This part keeps a microscope's objective turret down on its ball race while it is turned by hand, thousands of times. From the top face of the fixed seat as zero, the seat has an M3 thread right through its 4 mm thickness, with a pocket 4 mm wide and 1.5 mm deep below; the turret has a 4.1 mm bore and its top is 16.06 mm up; on it lies a wave washer of 4.3 x 9 mm that gives the wanted 20 N at a height of 0.6 mm. The objectives leave a free circle of 14 mm above the turret, the pull reaches 22 N when the rim is levered up with 10 N, and 1,000 are required a year.

The washer gives its 20 N only at the right height, so I let a shoulder set it. The 4 mm shank stands on the seat and is 16.66 mm long: 16.06 mm to the turret's top and 0.6 mm for the washer. The assembler screws it home and adjusts nothing. The M3 thread gets a drop of thread locker, because the washer drags on the head whenever the turret is turned and could work the stud loose.

A relief 2.2 mm across and 1 mm long under the shoulder lets it seat fully. The M3 thread below is 3.5 mm long. Of this, 3 mm holds in the seat and the end stands in the pocket.

The relief is the weakest section. The pull puts only 22/3.8 = 6 MPa on it, but screwing the stud home loads it far more. At 0.2 N m the thread pulls with about 200/(0.2 x 3) = 330 N, which is 87 MPa, and the twist adds at most 200/2.09 = 96 MPa of shear. Together they make √(87² + 3 x 96²) = 188 MPa, and annealed 303 yields at about 240 MPa, so the screwdriver is set to 0.2 N m.

The shank has 0.1 mm of play in the turret, so the balls do the centring. The head is 9 mm across to cover the washer, well inside the free circle. It is 2.4 mm thick with a 1 x 1 mm screwdriver slot.

It is turned from 303 bar, which cuts freely and needs no coating against rust.

The part in FreeCAD (millimetres):

```python
"""Turret stud. The seat's top face, the brief's zero, is at z = -10.8 here; the head is up."""

from math import radians, tan
import FreeCAD as App
import Part
from FreeCAD import Vector

TILT = 18
PORT_R = 18
RACE_Z = -10.4
SEAT_Z = -14.8


def rounds(*steps):
    """Cylinders (d, z0, z1) on the z axis."""
    solids = [Part.makeCylinder(d / 2, z1 - z0, Vector(0, 0, z0)) for d, z0, z1 in steps]
    return solids[0].multiFuse(solids[1:]).removeSplitter()


STUD_Z = 1.2 + (PORT_R - 5.5) * tan(radians(TILT))

stud = rounds(
    (3, SEAT_Z - 0.5, RACE_Z - 1.4),
    (2.2, RACE_Z - 1.4, RACE_Z - 0.4),
    (4, RACE_Z - 0.4, STUD_Z + 0.6),
    (9, STUD_Z + 0.6, STUD_Z + 3),
)
stud = stud.cut(Part.makeBox(10, 1, 1, Vector(-5, -0.5, STUD_Z + 2)))

result = stud
Part.show(result)
```
